Front shell of a walking toy robot's head and trunk, handled by children. Datum: x from the mid-plane, y forward from the seam with the rear shell, z from the floor.

- Screws, 2.6 × 8 mm, come from behind at (x, z) ±41, 143; ±52, 194.5; 0, 56.5. Heads seat 3.6 mm behind the seam; the rear wells admit 5.5 mm bosses 2 mm deep.
- Half seats on the seam: drive tube 10.2 mm, z 81, x ±13, with two webs under it, 7.8 mm across overall and down to z 69.2; shoulder sleeves 13 mm, z 159, x ±51; drum supports 5 mm (east) and 15.6 mm (west), z 182, x ±41.
- Rods 2.5 mm, ending at y 37.7: (±27, 72.2), (±39.4, 97.5).
- Leg plates pass the floor at x 19–22 and 41–43, reaching y 29. No gap may admit a 5 mm probe.
- Chest panel 91 × 59 mm at y 43, z 124.8; screws x ±37.2; light field 63 × 44 mm.
- Face screen starts at y 15; picture 79 × 62 mm, centred at z 181.
- 50,000 a year.

The bearing seats lie on the seam, so half of each draws straight out of the mould. The shell is injection-moulded ABS with 1.5 mm walls, gated on the seam at the crown, where the rear shell hides the mark. Most of the outside has 2 degrees of draft, and the ribs and bosses 0.6.

The screw bosses are 5.5 mm across and enter the rear wells by 2 mm, so they locate the shells as well as clamp them. Each screw reaches 6.4 mm into a 2.1 mm pilot. The two bosses at z 143 run right to the chest wall. I core them 3.8 mm from the front, behind the chest panel, which leaves walls of about 1.3 mm instead of a solid 6 mm post.

Each leg plate has its own slot with 0.8 mm of play a side: 4.6 and 3.6 mm wide, under the 5 mm probe. The chest wall is open over the 63 × 44 mm light field, and a 79 × 62 mm opening lets the drum show in the screen.

CAD program (FreeCAD, mm):

```python
"""Front housing, on the brief's datum except that y runs backward: the front is at -y."""

import math
import FreeCAD as App
import Part
from FreeCAD import Vector

X, Y, Z = "XYZ"
SIDES = (1, -1)  # east (+x, the robot's own left) and west
WALL = 1.5
DRAFT = 0.6  # ribs, bosses and bores
SHELL_DRAFT = 2
SCREW_L = 8
PILOT = 2.1
SCREW_CLEAR = 2.9
BOSS_D = 5.5
BODY_HALF, CROWN_Z, CROWN_R = 51, 218.2, 300
TEMPLE_Z, TEMPLE_R, HEAD_CORNER = 166, 160, 12.5
TRUNK_Z, SKIRT_Z, SKIRT_HALF, SKIRT_Y = 71, 62.5, 48.4, -40
CHANNEL = [(16.5, SKIRT_Z), (20.5, 67), (40.3, 67), (43.3, SKIRT_Z)]  # raised floor over each leg
CHEST_Y, CHEST_Z, CHEST_HALF = -43, 124.8, 29.8
SHELF_Y, BROW_Y, CHEEK_Y, FRONT_CORNER = -57, -56.3, -52.8, 5
CHEEK_Z, CHEEK_X, NOTCH_Z, NOTCH_X = 169.8, 39.4, 157.8, 28.3
SCREEN_Y = -15
SCREEN_WALL = 1.5
OPENING_HALF, OPENING_Y, OPENING_Z = 39.6, -32, (150, 212)  # where the drum looks into the screen
EAR_X = 44.7
EAR_Z = 194.5
EAR_D = 29.6
EAR_FRONT = -8.5
EAR_SLATS = 9
EAR_PITCH = 2.7
EAR_EDGE, BROW_EDGE = 0.9, 0.9
PACK_Y = 47
KEEL_Z, KEEL_D, KEEL_Y = 56.5, 9.6, 8.5
CASE_SCREWS = [(41, 143), (-41, 143), (52, EAR_Z), (-52, EAR_Z), (0, KEEL_Z)]
SPIGOT, SCREW_SEAT = 2, 3.6  # front bosses reach into the rear shell's wells
SHOULDER_Z = 159
PANEL_FLANGE = 45.5
PANEL_SCREW_X = 37.2
LIGHT_HALF = (31.5, 22)
SLEEVE_D = 13
CRANK_Z = 81
THROW = 8
NECK_POST = (19, 22)
NECK_HALF = 21
LEG_PLATE = (41, 43)
SLOT_PLAY = 0.8
ROD_D, ROD_L, ROD_Y, RODS = 2.5, 78, 1.3, [(27, 72.2), (39.4, 97.5)]
SADDLE_X = 13
BOX_TUBE_D = 10.2
CHEEKS = (2.2, 3.9)
CHEEKS_Z = 69.2
DRUM_Z = 182
DRUM_RIB_X = 40.9
STUB_D = 5
CARRIER_D = 15.6


def tan(degrees):
    return math.tan(math.radians(degrees))


def polygon(corners, inset=0, least=1.9):
    """Corners are (u, v) or (u, v, radius); inset moves the whole outline inward."""
    area = sum(a[0] * b[1] - a[1] * b[0] for a, b in zip(corners, [*corners[1:], corners[0]]))
    corners = list(corners if area > 0 else corners[::-1])
    points = []
    for a, b, c in zip([corners[-1], *corners], corners, [*corners[1:], corners[0]]):
        n, m = [Vector(p[1] - q[1], q[0] - p[0], 0).normalize() for p, q in ((a, b), (b, c))]
        shift = (n + m) * (inset / (1 + n.dot(m)))
        r = b[2] if len(b) > 2 else 0
        points.append((b[0] + shift.x, b[1] + shift.y, r - inset if r and r > least * inset else 0))
    return points


def rectangle(u0, u1, v0, v1, r=0):
    return polygon([(u, v, r) for u, v in ((u0, v0), (u1, v0), (u1, v1), (u0, v1))])


def centred(at, w, h, r=0):
    return rectangle(at[0] - w / 2, at[0] + w / 2, at[1] - h / 2, at[1] + h / 2, r)


def both_sides(corners):
    """The right half of an outline, with its mirror image."""
    return [*corners, *((-c[0], *c[1:]) for c in corners[::-1] if c[0])]


def head_half_width(z):
    return BODY_HALF - TEMPLE_R + math.sqrt(TEMPLE_R**2 - max(z - TEMPLE_Z, 0) ** 2)


def line(a, b):
    return Part.LineSegment(a, b).toShape()


def arc(a, b, c):
    return Part.Arc(a, b, c).toShape()


def trunk_outline(inset, y):
    def polar(centre, angle, radius):
        return Vector(centre[0] + radius * math.cos(angle), y, centre[1] + radius * math.sin(angle))

    crown = (0, CROWN_Z - CROWN_R)
    temple = (BODY_HALF - TEMPLE_R, TEMPLE_Z)
    # Centre of the head corner, tangent to crown and temple
    r1, r2 = CROWN_R - HEAD_CORNER, TEMPLE_R - HEAD_CORNER
    du, dv = temple[0] - crown[0], temple[1] - crown[1]
    d = math.hypot(du, dv)
    a = (r1**2 - r2**2 + d**2) / (2 * d)
    h = math.sqrt(r1**2 - a**2)
    corner = (crown[0] + (a * du + h * dv) / d, crown[1] + (a * dv - h * du) / d)
    low = math.atan2(corner[1] - temple[1], corner[0] - temple[0])
    high = math.atan2(corner[1] - crown[1], corner[0] - crown[0])

    p = [Vector(BODY_HALF - inset, y, TRUNK_Z + inset),
         Vector(BODY_HALF - inset, y, TEMPLE_Z),
         polar(temple, low / 2, TEMPLE_R - inset),
         polar(temple, low, TEMPLE_R - inset),
         polar(corner, (low + high) / 2, HEAD_CORNER - inset),
         polar(crown, high, CROWN_R - inset)]
    q = [Vector(-v.x, v.y, v.z) for v in p]
    return Part.Wire([line(p[0], p[1]), arc(p[1], p[2], p[3]), arc(p[3], p[4], p[5]),
                      arc(p[5], Vector(0, y, CROWN_Z - inset), q[5]),
                      arc(q[5], q[4], q[3]), arc(q[3], q[2], q[1]), line(q[1], q[0]), line(q[0], p[0])])


def trunk(inset, end):
    return Part.makeLoft([trunk_outline(inset, 0), trunk_outline(inset + abs(end) * tan(SHELL_DRAFT), end)], True, True)


def skirt_outline(inset=0):
    return polygon(both_sides([*CHANNEL, (SKIRT_HALF, SKIRT_Z, 1.5), (SKIRT_HALF, TRUNK_Z + 6)]), inset)


def window_outline(grow=0):
    """What the screen takes out of the front shell."""
    return polygon(both_sides([(NOTCH_X, NOTCH_Z), (CHEEK_X, CHEEK_Z), (70, CHEEK_Z), (70, 240)]), -grow)


def place(u, v, axis, at):
    """Point on a plane square to an axis: (y, z) on X, (x, z) on Y, (x, y) on Z."""
    return {X: Vector(at, u, v), Y: Vector(u, at, v), Z: Vector(u, v, at)}[axis]


def along(axis, length):
    return Vector(*[length * (axis == a) for a in (X, Y, Z)])


def outline(corners, axis, at):
    """Closed wire through the corners, with their radii."""
    points = [place(u, v, axis, at) for u, v, r in corners]
    turns = []
    for a, b, c, corner in zip([points[-1], *points], points, [*points[1:], points[0]], corners):
        r = corner[2]
        if r:
            back, on = (a - b).normalize(), (c - b).normalize()
            half = back.getAngle(on) / 2
            reach = r / math.tan(half)
            middle = b + (back + on).normalize() * (r / math.sin(half) - r)
            turns.append((b + back * reach, middle, b + on * reach))
        else:
            turns.append((b,))
    edges = []
    for turn, following in zip(turns, [*turns[1:], turns[0]]):
        if len(turn) > 1:
            edges.append(arc(*turn))
        edges.append(line(turn[-1], following[0]))
    return Part.Wire(edges)


def prism(corners, axis, start, end, taper=0):
    """The outline extruded from start to end, narrowing by the taper."""
    base = outline(corners, axis, start)
    if not taper:
        return Part.Face(base).extrude(along(axis, end - start))
    inset = abs(end - start) * tan(taper)
    return Part.makeLoft([base, outline(polygon(corners, inset, 1), axis, end)], True, True)


def post(at, d, axis, start, end, taper=0):
    """A round boss or core pin of diameter d at its start."""
    base, way, length = place(*at, axis, start), along(axis, end - start), abs(end - start)
    if taper:
        return Part.makeCone(d / 2, d / 2 - length * tan(taper), length, base, way)
    return Part.makeCylinder(d / 2, length, base, way)


def drilled(at, d, axis, start, end, taper=0, lead=0.3):
    """A hole with a lead-in at its start."""
    way = math.copysign(1, end - start)
    return post(at, d, axis, start, end, taper).fuse(post(at, d + 2 * lead, axis, start, start + way * (lead + 0.1), 45))


def ears(end, inset):
    solids = [post((s * EAR_X, EAR_Z), EAR_D - 2 * inset, Y, 0, end, SHELL_DRAFT) for s in SIDES]
    if inset:
        return solids
    return [ear.makeFillet(EAR_EDGE, [e for e in ear.Edges if e.CenterOfMass.y < end + 0.01]) for ear in solids]


def front_body(inset=0):
    top, bottom = CHEST_Z + CHEST_HALF, CHEST_Z - CHEST_HALF
    profile = [(9, 60), (SKIRT_Y + 7.5, 60), (SHELF_Y, bottom - 0.3), (CHEST_Y, bottom), (CHEST_Y, top), (BROW_Y, top + 0.3),
               (CHEEK_Y + 3.5, CHEEK_Z + 15), (CHEEK_Y + 3.5, 240), (9, 240)]
    body = trunk(inset, -60)
    body = body.common(prism(polygon(profile, inset), X, -60, 60))
    body = body.cut(prism(window_outline(inset), Y, SCREEN_Y + inset, -70, -DRAFT)).removeSplitter()
    corners = [e for e in body.Edges
               if abs(e.CenterOfMass.x) > 45 and e.CenterOfMass.y < CHEST_Y - 2 and e.BoundBox.ZLength > 8]
    body = body.makeFillet(FRONT_CORNER - inset, corners)
    if not inset:
        brow = [e for e in body.Edges
                if e.CenterOfMass.z > NOTCH_Z - 1 and e.CenterOfMass.y < CHEEK_Y + 2 and abs(e.CenterOfMass.x) < CHEEK_X + 3]
        body = body.makeFillet(BROW_EDGE, brow)
    plan = both_sides([(SKIRT_HALF + 0.3, 9), (SKIRT_HALF + 0.3, SKIRT_Y + 4), (SKIRT_HALF - 2, SKIRT_Y, 3)])
    skirt = prism(skirt_outline(inset), Y, 0, SKIRT_Y - 1, DRAFT).common(prism(polygon(plan, inset), Z, 50, 90))
    body = body.fuse(skirt).removeSplitter()
    return body.fuse(ears(EAR_FRONT + 2 * inset, inset)).removeSplitter()


def seam_ribs():
    """Saddles for gearbox, drum and lamp, and sockets for the guide rods."""
    ribs = [prism(rectangle(s * SADDLE_X - 0.6, s * SADDLE_X + 0.6, SKIRT_Z, CRANK_Z + 7), Y, 0, SHELF_Y, -DRAFT) for s in SIDES]
    ribs += [prism(rectangle(s * DRUM_RIB_X - 0.6, s * DRUM_RIB_X + 0.6, DRUM_Z - 11, DRUM_Z + 12), Y, 0, SCREEN_Y, -DRAFT) for s in SIDES]
    mouth = -(NECK_HALF + THROW + 2)
    ribs += [prism(centred((s * RODS[0][0], RODS[0][1] - 3), 2, 3), Y, mouth, -PACK_Y, -DRAFT) for s in SIDES]
    return ribs + [post((s * x, z), ROD_D + 2.8, Y, mouth, -PACK_Y, -DRAFT) for s in SIDES for x, z in RODS]


def leg_slots():
    """Two for each leg, both too narrow for a child's finger."""
    return [prism(rectangle(s * (a - SLOT_PLAY), s * (b + SLOT_PLAY), 55, TRUNK_Z), Y, 0, -(NECK_HALF + THROW + SLOT_PLAY), DRAFT)
            for s in SIDES for a, b in (NECK_POST, LEG_PLATE)]


def shoulder_bores():
    return [post((0, SHOULDER_Z), SLEEVE_D + 0.3, X, s * (BODY_HALF - 3), s * (BODY_HALF + 1)) for s in SIDES]


def seam_seats():
    """Half of every bearing and slot that the two shells close between them."""
    cheeks = polygon(both_sides([(0, CHEEKS_Z - 0.4), (CHEEKS[1] + 0.1, CHEEKS_Z - 0.2), (CHEEKS[1] + 0.1, CRANK_Z)]))
    seats = [post((0, CRANK_Z), BOX_TUBE_D, X, -SADDLE_X - 2, SADDLE_X + 2), prism(cheeks, X, -SADDLE_X - 2, SADDLE_X + 2),
             post((0, DRUM_Z), STUB_D + 0.25, X, 39, 43), post((0, DRUM_Z), CARRIER_D, X, -43, -39)]
    seats += [drilled((s * x, z), ROD_D + 0.2, Y, -(NECK_HALF + THROW + 2), ROD_Y - (ROD_L / 2 + 0.2), DRAFT / 2, 0.4)
              for s in SIDES for x, z in RODS]
    return seats + shoulder_bores() + leg_slots()


def keel_pocket():
    return prism(rectangle(-3, 3, KEEL_Z + 4, SKIRT_Z + 2), Y, 0, -(KEEL_Y - WALL), DRAFT)


def keel():
    """The screw boss between the legs."""
    wires = []
    for y in (0, -KEEL_Y):
        r = KEEL_D / 2 - abs(y) * tan(DRAFT)
        a, b = Vector(-r, y, KEEL_Z), Vector(r, y, KEEL_Z)
        c, d = Vector(r, y, SKIRT_Z + 1), Vector(-r, y, SKIRT_Z + 1)
        wires.append(Part.Wire([arc(a, Vector(0, y, KEEL_Z - r), b), line(b, c), line(c, d), line(d, a)]))
    return Part.makeLoft(wires, True, True)


def drum_opening():
    bottom, top = OPENING_Z
    corners = polygon(both_sides([(OPENING_HALF, bottom), (OPENING_HALF, top, 8)]))
    return prism(corners, Y, SCREEN_Y + 3, OPENING_Y, DRAFT)


def front_cores():
    """Cored from the front, behind the chest panel, so that the long bosses stay thin."""
    return [post(at, 3.8, Y, CHEST_Y - 1, -8, DRAFT) for at in CASE_SCREWS[:2]]


shell = front_body().cut(front_body(WALL))
rib_limit = front_body(WALL / 2)
shell = shell.fuse([rib.common(rib_limit) for rib in seam_ribs()]).removeSplitter()
shell = shell.fuse(keel()).removeSplitter()
shell = shell.cut(keel_pocket())

# Screw bosses
boss_ends = [CHEST_Y + 1] * 2 + [EAR_FRONT + 2.5] * 2 + [-1]
shell = shell.fuse([post(at, BOSS_D, Y, SPIGOT, end, -DRAFT) for at, end in zip(CASE_SCREWS, boss_ends)]).removeSplitter()
shell = shell.cut([drilled(at, PILOT, Y, SPIGOT, SCREW_SEAT - SCREW_L - 1) for at in CASE_SCREWS] + front_cores())
shell = shell.cut(seam_seats() + [drum_opening()])

# Chest: light opening, panel screws and the two side vents
chest = [prism(centred((0, CHEST_Z), *(2 * h for h in LIGHT_HALF), 3), Y, CHEST_Y - 1, CHEST_Y + WALL + 0.5)]
chest += [post((s * PANEL_SCREW_X, CHEST_Z), SCREW_CLEAR, Y, CHEST_Y - 1, CHEST_Y + WALL + 0.5) for s in SIDES]
chest += [prism(centred((s * (PANEL_FLANGE + 1.1), CHEST_Z - 1), 2.4, 14), Y, CHEST_Y - 1, CHEST_Y + WALL + 0.5) for s in SIDES]
shell = shell.cut(chest)

# Lugs that locate the screen
lugs = [prism(centred((s * (head_half_width(z + 2) - SCREEN_WALL - 1.6), z), 1.4, 4), Y, SCREEN_Y + 0.5, SCREEN_Y - 2)
        for s in SIDES for z in (CHEEK_Z + 5, EAR_Z)]
shell = shell.fuse(lugs).removeSplitter()

# Ear grilles
head = trunk(-0.2, SCREEN_Y)
for s in SIDES:
    dish = post((s * EAR_X, EAR_Z), EAR_D - 3.6, Y, EAR_FRONT - 1, EAR_FRONT + 1.6, SHELL_DRAFT).cut(head)
    slats = [prism(centred((s * EAR_X, EAR_Z + (k - EAR_SLATS // 2) * EAR_PITCH), EAR_D, 1.5), Y, EAR_FRONT + 1.7, EAR_FRONT + 0.6, 15)
             for k in range(EAR_SLATS)]
    shell = shell.cut(dish.cut(slats))

result = shell.removeSplitter()
Part.show(result)
```
